A live aluminium block in a truck's power panel must be insulated from the earthed plate below it, yet lose its heat into that plate.

From the block's front left corner, in mm:
- Block: 102 (x) by 206 (y), 22 high, flat underside
- Two M6 bolts at plate potential pass through in insulating bushes at (89.5, 72.5) and (12.5, 193.5), and press the block down with 3.3 kN each. The block's holes for them are 15 mm wide at its underside.
- To the right, at x = 114, stands a second block of the same height and opposite polarity. Half of the gap, up to x = 108, is free for this part, which should also screen the two blocks from each other. The other half takes the flap of a like sheet under the second block.
- Heat: 150 W, with no more than 5 K lost across the part
- Peaks of 200 V; dust settles, so allow at least 6 mm of surface beyond the block's free edges.
- 1,500 a year

Heat and insulation both pass through the same layer, so I use ceramic-filled silicone on glass cloth, 0.5 mm thick, at 1.5 W/mK. Over the block's 0.021 m², 150 W costs 2.4 K. The soft face fills small gaps under the bolts' pressure.

The sheet runs 8 mm past the block's left side and 11.5 mm past both ends, for the surface path. On the right there isn't room for that, so it turns up in the gap with a 4 mm inside radius. The flap stands 24 mm high, 1.5 mm above the block's top, and doubles as the screen between the polarities. Its top corners are cut off by 7 mm, which stays outside the block's length.

Two 6.6 mm holes pass the bolts. They leave 4.2 mm of surface to the edges of the block's holes, where the bushes keep the dust out. A steel-rule die cuts outline and holes in one stroke. The silicone takes no set, so the sheet comes flat; the flap is turned up at assembly, and the two sheets' flaps lean on each other and stay up.

The part in build123d (millimetres):

```python
"""Left sheet, as it lies on the plate.

The origin is the plate's front left corner, on its top face; the block's front left corner is at (14, 28, 0.5).
"""

from build123d import *

CLEAR = {4: 4.5, 5: 5.5, 6: 6.6, 8: 9, 10: 11}
PLATE_W = 262
SHEET_T, SHEET_SIDE, SHEET_END = 0.5, 8, 11.5
FLAP_H, FLAP_R, FLAP_GAP, FLAP_CORNER = 24, 4, 0.2, 7  # the sheets turn up back to back, a wall between battery plus and minus
BLOCK_W = 102
BLOCK_L = 206
BLOCK_GAP = 12
BLOCK_X = (14, 14 + BLOCK_W + BLOCK_GAP)
BLOCK_Y = (PLATE_W - BLOCK_L) / 2
BUSH_D = 25
BUSH_AT = [[(x + BLOCK_W - BUSH_D / 2, 100.5), (x + BUSH_D / 2, BLOCK_Y + BLOCK_L - BUSH_D / 2)] for x in BLOCK_X]


def bent_strip(plane, corners, thickness, radius, width):
    """Strip bent along a centre line, with that inside radius."""
    with BuildPart() as strip:
        with BuildSketch(plane):
            for side in (Side.LEFT, Side.RIGHT):
                with BuildLine():
                    FilletPolyline(*corners, radius=radius + thickness / 2)
                    offset(amount=thickness / 2, side=side)
                make_face()
        extrude(amount=width / 2, both=True)
    return strip.part


def sheet_line(side):
    """A sheet's centre line, from its outer edge to the top of its flap."""
    way = 1 if side else -1
    inner = BLOCK_X[1] - BLOCK_GAP / 2 + way * (FLAP_GAP + SHEET_T) / 2
    outer = BLOCK_X[side] + BLOCK_W / 2 + way * (BLOCK_W / 2 + SHEET_SIDE)
    return [(outer, SHEET_T / 2), (inner, SHEET_T / 2), (inner, FLAP_H)]


side = 0

# the flap is drawn straight
strip = bent_strip(Plane.XZ.offset(-PLATE_W / 2), sheet_line(side), SHEET_T, FLAP_R, BLOCK_L + 2 * SHEET_END)
with BuildPart() as sheet:
    add(strip)
    chamfer(sheet.edges().filter_by(Axis.X).group_by(Axis.Z)[-1], FLAP_CORNER)
    with Locations(*BUSH_AT[side]):
        Hole(CLEAR[6] / 2)

result = sheet.part
```
